The dust chamber of a robot vacuum's cassette needs a door that the owner opens by thumb to empty it, and that shows how full it is. Zero is the chamber's centre, level with its rim; x toward the water tank, y back, in mm.

- Chamber: 124.6 x 74.2 inside. Rim 1.8 wide, except toward the tank, whose fixed lid starts at x 62.3.
- Catches on the front and rear outer walls (y ±38.9): x -13.5, 10 wide, 1.15 proud, undersides 11.8 down.
- Foam-framed filter across the chamber at y 26.4, 11 thick; press its top to 3 down.
- Foam seal strip, 2.8 wide and 3 high, to be squeezed to 2 against the chamber's walls.
- Room: 2.2 above the rim. The surrounding shell leaves 9 beyond the end wall over a 28 width, and 3.7 beyond front and rear walls at the catches over 16.6.

A blocked inlet puts 10 kPa of suction inside. 300,000 a year.

Seeing the dust calls for a clear plastic, and snap hooks for a tough one: clear ABS, moulded.

- The plate is 1.8 mm thick, which leaves 0.4 mm above it. Suction pulls it down with 0.01 x 124.6 x 74.2 = 92 N and so helps to shut it. As a plain strip from front to rear it sees 0.75 x 0.01 x 74² / 1.8² = 13 MPa.
- A skirt 3 mm deep stands 2 mm off the chamber's walls and squeezes the foam sideways. The seal therefore also works toward the tank, where there is no rim to sit on.
- A rib as deep as the skirt presses on the filter's frame, so dust cannot pass over it.
- Two hooks, 10 mm wide, reach under the catches. Their 0.9 mm barbs are ramped, so a lift frees them, at about 1.5 x 1.4 x 0.9 / 12.8² = 1.2% strain.
- A tab 26 mm wide stands 8 mm past the end wall for the thumb.

Windows over the barbs let the mould form them without slides.

The part in CadQuery (millimetres):

```python
"""Bin door. A thumb under its tab lifts it; its hooks are ramped and let go.

Zero is on the floor under the robot's middle; the chamber's centre, level with its rim, lies at (-34.5, 55.1, 74.8).
"""

import cadquery as cq

DRAFT = 1
THIN = 1.6
BIN_X, BIN_Y, BIN_Z, BIN_WALL, BULKHEAD_X = 98.6, (16.2, 94), (19.6, 74.8), 1.8, 28.7
FILTER_Y = (76, 87)
DOOR_SNAP_X, DOOR_SNAP_Z, DOOR_LUG, DOOR_TAB = -48, 63, 1.15, (8, 26)

HOOK_WINDOW = (-5.3, 5.3, -0.12, 1.3)  # over the barb of a hook 10 wide
HOOK_RAMP, RAMP_FOOT = 1.1, 0.12  # height of the ramp; it starts this far above the catch's underside


def hook(width, root, catch, thick=1.3, barb=0.8, ramp=0):
    """A snap arm that hangs on the y axis from height root; its barb points to +y and bears from height catch. With a ramp, a pull lets it go."""
    crest = catch - ramp
    side = [
        (-0.12, root),
        (0, catch),
        (barb, crest),
        (barb, crest - 0.5),
        (-0.3, crest - 2.6),
        (0.1 - thick, crest - 2.6),
        (-thick - 0.2, root),
    ]
    sides = cq.Workplane("back", origin=(0, 0, root)).rect(width, 8).extrude(root - crest + 3, taper=DRAFT)
    return cq.Workplane("YZ").polyline(side).close().extrude(width, both=True).intersect(sides)


DUST_END = BULKHEAD_X - BIN_WALL / 2
DUST_X = (DUST_END + BIN_WALL - BIN_X) / 2
DUST_W = DUST_END + BIN_X - BIN_WALL
MID_Y = sum(BIN_Y) / 2
SKIRT_H = 3
DOOR_HOOKS = [
    cq.Location((DOOR_SNAP_X, y + s * DOOR_LUG, 0), (0, 0, 90 + 90 * s)) for y, s in zip(BIN_Y, (-1, 1))
]


def chamber(inset):
    """The dust chamber at the tub's rim, about its own centre."""
    depth = BIN_Y[1] - BIN_Y[0] - 2 * BIN_WALL
    return cq.Sketch().rect(DUST_W - 2 * inset, depth - 2 * inset).vertices().fillet(3.4 - min(inset, 2))


top = BIN_Z[1]

# A plate with a skirt that stands off the chamber's walls
plate_end = DUST_END - 0.3
plate = cq.Sketch().rect(plate_end + BIN_X, BIN_Y[1] - BIN_Y[0]).vertices("<X").fillet(5)
door = (
    cq.Workplane("XY", origin=((plate_end - BIN_X) / 2, MID_Y, top))
    .placeSketch(plate)
    .extrude(BIN_WALL, taper=DRAFT)
)
inside = (
    cq.Workplane("XY", origin=(DUST_X, MID_Y, top - SKIRT_H))
    .placeSketch(chamber(2 + 1.35))
    .extrude(SKIRT_H, taper=DRAFT)
)
skirt = (
    cq.Workplane("back", origin=(DUST_X, MID_Y, top))
    .placeSketch(chamber(2))
    .extrude(SKIRT_H, taper=DRAFT)
    .cut(inside)
)
door = door.union(skirt)

tab = (
    cq.Workplane("XY", origin=(-BIN_X, MID_Y, top))
    .placeSketch(cq.Sketch().rect(2 * DOOR_TAB[0], DOOR_TAB[1]).vertices().fillet(3))
    .extrude(BIN_WALL, taper=DRAFT)
)
door = door.union(tab)

# seals on the filter's frame
seal = (
    cq.Workplane("back", origin=(DUST_X, sum(FILTER_Y) / 2, top))
    .rect(DUST_W - 6, THIN)
    .extrude(SKIRT_H, taper=DRAFT)
)
door = door.union(seal)

x0, x1, y0, y1 = HOOK_WINDOW
lug = cq.Workplane("XY", origin=(0, 0.6, top)).rect(15, 4.8).extrude(BIN_WALL, taper=DRAFT)
window = cq.Workplane("XY", origin=((x0 + x1) / 2, (y0 + y1) / 2, top)).rect(x1 - x0, y1 - y0).extrude(BIN_WALL)
arm = hook(10, top, DOOR_SNAP_Z + RAMP_FOOT, barb=0.9, ramp=HOOK_RAMP)
for at in DOOR_HOOKS:
    door = (
        door.union(cq.Workplane(obj=lug.val().moved(at)))
        .cut(cq.Workplane(obj=window.val().moved(at)))
        .union(cq.Workplane(obj=arm.val().moved(at)))
    )

result = door
```
